This part carries a robot mower's cutter motor and slides 50 mm up and down. Positions are from the motor's axis, x forward, heights from its mounting face. The motor, 57 x 55 mm, stands shaft down, with a 25 mm pilot and four M4 on a 38 mm circle. Two 8 mm rods at (-124, ±48) are free between end stops, from height 24 to 122 with the motor at its lowest; bushes are 8 x 10 x 7.5, flanged. With the motor at its lowest, the lift's own motor, 37 mm across, hangs between the rods at (-125, 0) down to height 62, and the chassis floor under the arm lies at height 56; behind x = -105, where the rods stand, it drops to height 10.

A Tr8 nut (barrel 10.2, flange 22, screws 16 apart) sits at (-86, 0), height 67. A 10 x 3 mm magnet is sensed at (-86, 24), height 71. Below, a blade guard takes three 3.5 mm screws on a 67 mm circle, one of them straight ahead, and clamps the foot of the motor's bellows against this part's underside. The motor's leads need a clip. A bellows round the motor leaves 89 mm. Some 1 kg hangs on the part; wet grass below, dry above. 10,000 a year.

The motor must stay dry while its shaft works in wet grass, so it stands in a closed cup, 88 mm across at the top, that fits inside the bellows. An O-ring groove in the floor runs outside the four motor screws, so one ring seals screws and pilot together. The guard's screws enter blind posts between motor and wall.

Moulded in glass-filled PA6, the cup and its arm are one piece. The arm is a trough 12 mm deep with 3.5 mm walls and ribs toward the nut. Outside the trough the cup's outer face and the guides widen upward, because that half of the mould draws off downward. The trough's core draws upward, and the same slope would lean over it: over the inner depth of 9 mm by 0.16 mm at the cup, and by 0.11 mm at the guides. So inside the trough both narrow upward by 1 degree from its floor. The cup's wall is still 2.2 mm thick at the top there.

Of the 98 mm on the rods, 50 is travel. The remaining 48 goes entirely to the guides, with a bush at each end; the longer they are, the less the overhung motor presses on them. That load is about 18 N at each end. The bushes' flanges meet the stops. The nut's bore is 10.8 mm, so the nut finds its place on the screw before it is tightened.

The part in CadQuery (millimetres):

```python
"""Carriage. The cup of the cutter motor, with the arm that slides on the rods.

The origin is on the motor's axis, 31 below its mounting face. RODS, SCREW_X, DECK_PLAN and HOME_MAGNET
count x from a point CUTTER_X behind that axis; from_cutter() converts them.
"""

import math
import cadquery as cq

WALL, THIN = 3, 2.5
DRAFT, FINE_DRAFT = 1.5, 0.7
BIG, MID, SMALL, TINY = 4.2, 3.5, 2.9, 2.5
BOSS_D = {BIG: 8.6, MID: 7.2, SMALL: 6}
PILOT_D = {BIG: 3.3, MID: 2.8, SMALL: 2.3, TINY: 2}
CLEAR_D = {BIG: 4.7, MID: 4, SMALL: 3.3, 3: 3.4, 4: 4.5, 5: 5.5, 6: 6.6}
GLUE_GAP = 0.2
BIG_CORD = 2
GLAND_DEPTH = 0.77
SIDES = (-1, 1)
MOTOR_PILOT = 25
CLIP_BOSS_H = 12
CUTTER_X = 190
CUP_D, CUP_Z, DECK_Z, DECK_TOP, GUIDE_Z = 88, 28, 90, 102, 56
CUTTER_PCD = 38
SHIELD_SCREW_R = 33.5
CUP_CLIP_SCREW = (-11, 50)
SCREW_X = 104
RODS = [(66, s * 48) for s in SIDES]
ROD_D = 8
BUSH_D = 10
BUSH_L = 6.5
ARM_WALL = 3.5
DECK_PLAN = ((88, 23), (63.5, 41.5), (68.5, 54.5), (104, 36), (175, 38))
NUT_Z, NUT_PCD = 98, 16
MAGNET_D, MAGNET_T, HOME_MAGNET = 10, 3, (104, 24)


def tan(angle):
    return math.tan(math.radians(angle))


def circle_of(r, count, start=0):
    angles = [math.radians(start + 360 * k / count) for k in range(count)]
    return [(r * math.cos(a), r * math.sin(a)) for a in angles]


SHIELD_SCREWS = circle_of(SHIELD_SCREW_R, 3)
CUTTER_SCREWS = circle_of(CUTTER_PCD / 2, 4, 45)


def turned(*profile):
    """A body of revolution about z through (radius, z)."""
    return cq.Workplane("XZ").polyline(profile).close().revolve(360, (0, 0, 0), (0, 1, 0))


def post(d, tip, root, draft=FINE_DRAFT):
    """A boss of diameter d at its tip, which thickens toward its root."""
    return turned((0, tip), (d / 2, tip), (d / 2 + abs(root - tip) * tan(draft), root), (0, root))


def pilot(size, mouth, depth):
    """The cored hole for a thread-forming screw, with its lead-in; depth is negative downward."""
    r, way = PILOT_D[size] / 2, math.copysign(1, depth)
    return turned((0, mouth), (r + 0.4, mouth), (r, mouth + 0.5 * way), (r - abs(depth) * tan(FINE_DRAFT), mouth + depth), (0, mouth + depth))


def seat(d, mouth, depth):
    """A straight bore for a bearing, bush, insert or pin, with its lead-in."""
    way = math.copysign(1, depth)
    return turned((0, mouth), (d / 2 + 0.4, mouth), (d / 2, mouth + 0.5 * way), (d / 2, mouth + depth), (0, mouth + depth))


def face_groove(mouth, way):
    """The groove for an O-ring 48 x 2."""
    floor = mouth + way * GLAND_DEPTH * BIG_CORD
    return turned((23.85, mouth), (26.55, mouth), (26.5, floor), (23.9, floor))


def waisted(d, z0, z1):
    """A through hole that two core pins form from both ends."""
    mid, flare = (z0 + z1) / 2, (z1 - z0) / 2 * tan(1.2)
    return turned((0, z0), (d / 2 + flare, z0), (d / 2, mid), (d / 2 + flare, z1), (0, z1))


def spread(shape, points):
    return cq.Workplane("XY").pushPoints(points).eachpoint(lambda loc: shape.val().moved(loc))


def outline(points, grow):
    """The corners of an anticlockwise polygon, grown all round."""
    corners = []
    for a, b, c in zip(points[-1:] + points[:-1], points, points[1:] + points[:1]):
        u = (cq.Vector(*b) - cq.Vector(*a)).normalized()
        v = (cq.Vector(*c) - cq.Vector(*b)).normalized()
        k = grow / (1 + u.dot(v))
        corners.append((b[0] + k * (u.y + v.y), b[1] - k * (u.x + v.x)))
    return corners


def drafted(points, tip, root, grow=0):
    """A prism whose outline is grown by `grow` at its root, and narrows toward its tip."""
    return (
        cq.Workplane("XY", origin=(0, 0, tip))
        .polyline(outline(points, grow - abs(root - tip) * tan(DRAFT))).close()
        .workplane(offset=root - tip)
        .polyline(outline(points, grow)).close()
        .loft(ruled=True)
    )


def rib(a, b, tip, root, t):
    """A drafted rib from a to b, t thick at its root."""
    run, lean = cq.Vector(*b) - cq.Vector(*a), abs(root - tip) * tan(FINE_DRAFT)
    middle = ((a[0] + b[0]) / 2, (a[1] + b[1]) / 2, root)
    return (
        cq.Workplane(cq.Plane(origin=middle, xDir=run, normal=(0, 0, 1)))
        .rect(run.Length, t)
        .workplane(offset=tip - root)
        .rect(run.Length - 2 * lean, t - 2 * lean)
        .loft(ruled=True)
    )


def from_cutter(points):
    return [(x - CUTTER_X, y) for x, y in points]


NUT_SCREWS = [(SCREW_X, s * NUT_PCD / 2) for s in SIDES]

plan = from_cutter([(x, -y) for x, y in DECK_PLAN] + list(DECK_PLAN[::-1]))
rods, nut = from_cutter(RODS), from_cutter([(SCREW_X, 0)])
nut_screws, magnet = from_cutter(NUT_SCREWS), from_cutter([HOME_MAGNET])
floor = DECK_Z + WALL
trough = drafted(plan, floor, DECK_TOP, -ARM_WALL)
cup_d, guide_d = CUP_D - 2 * (DECK_TOP - floor) * tan(1), 15.6 + 2 * (floor - GUIDE_Z) * tan(FINE_DRAFT)  # at the trough's floor

carriage = (
    drafted(plan, DECK_Z, DECK_TOP)
    # cup and guides
    .union(post(CUP_D - 2 * (DECK_TOP - CUP_Z) * tan(1), CUP_Z, DECK_TOP, 1))
    .union(spread(post(15.6, GUIDE_Z, DECK_TOP), rods))
    .cut(trough)
    # inside the trough they narrow upward, the way its core draws
    .union(trough.intersect(post(cup_d, floor, DECK_TOP, -1)))
    .union(trough.intersect(spread(post(guide_d, floor, DECK_TOP, -1), rods)))
)
for s in SIDES:
    carriage = carriage.union(rib((nut[0][0] + 5, s * 3), (-CUP_D / 2 + 10, s * 22), DECK_TOP - 1, DECK_Z + 1, 2.2))

carriage = (
    carriage
    .union(spread(post(15, NUT_Z, DECK_Z + 1), nut))
    .union(spread(post(BOSS_D[SMALL], NUT_Z, DECK_Z + 1), nut_screws))
    .union(spread(post(MAGNET_D + 4, DECK_TOP, DECK_Z + 1), magnet))
)

# carries the cable clip
lean = WALL * tan(DRAFT)
clip_tip = cq.Sketch().rect(28 - 2 * lean, 20 - 2 * lean).vertices().fillet(3 - lean)
clip_root = cq.Sketch().rect(28, 20).vertices().fillet(3)
clip_plate = (
    cq.Workplane("XY", origin=(CUP_CLIP_SCREW[0] - 8, CUP_CLIP_SCREW[1] - 4, DECK_TOP - WALL))
    .placeSketch(clip_tip, clip_root.moved(cq.Location(cq.Vector(0, 0, WALL))))
    .loft(ruled=True)
)
carriage = (
    carriage
    .union(clip_plate)
    .union(spread(post(BOSS_D[MID], DECK_TOP - CLIP_BOSS_H, DECK_TOP), [CUP_CLIP_SCREW]))
    .cut(post(CUP_D - 2 * THIN - 2 * (DECK_TOP - CUP_Z - WALL) * tan(1), CUP_Z + WALL, DECK_TOP, 1))
    .union(spread(post(BOSS_D[MID], CUP_Z + 13, CUP_Z + 1), SHIELD_SCREWS))
)

cutter_holes = (
    cq.Workplane("XY", origin=(0, 0, CUP_Z))
    .pushPoints(CUTTER_SCREWS)
    .circle(CLEAR_D[4] / 2)
    .extrude(WALL)
)
carriage = (
    carriage
    .cut(spread(seat(BUSH_D + GLUE_GAP, GUIDE_Z, BUSH_L + 0.3), rods))
    .cut(spread(seat(BUSH_D + GLUE_GAP, DECK_TOP, -BUSH_L - 0.3), rods))
    .cut(spread(waisted(ROD_D + 0.7, GUIDE_Z + 1, DECK_TOP - 1), rods))
    # the Tr8 nut has room to find its place on the screw
    .cut(spread(post(10.8, DECK_Z - 0.1, NUT_Z), nut))
    .cut(spread(post(23, NUT_Z, DECK_TOP), nut))
    .cut(spread(pilot(SMALL, NUT_Z, -6.8), nut_screws))
    .cut(spread(seat(MAGNET_D + GLUE_GAP, DECK_TOP, -MAGNET_T), magnet))
    .cut(spread(post(8.4, DECK_Z + WALL, DECK_TOP - 1), magnet))
    .cut(spread(pilot(MID, CUP_Z, 11), SHIELD_SCREWS))
    .cut(spread(pilot(MID, DECK_TOP, 1.5 - CLIP_BOSS_H), [CUP_CLIP_SCREW]))
    .cut(cutter_holes)
    .cut(face_groove(CUP_Z + WALL, -1))
    .cut(seat(MOTOR_PILOT + 0.1, CUP_Z + WALL, -WALL))  # pilot of the cutter motor
)

result = carriage
```
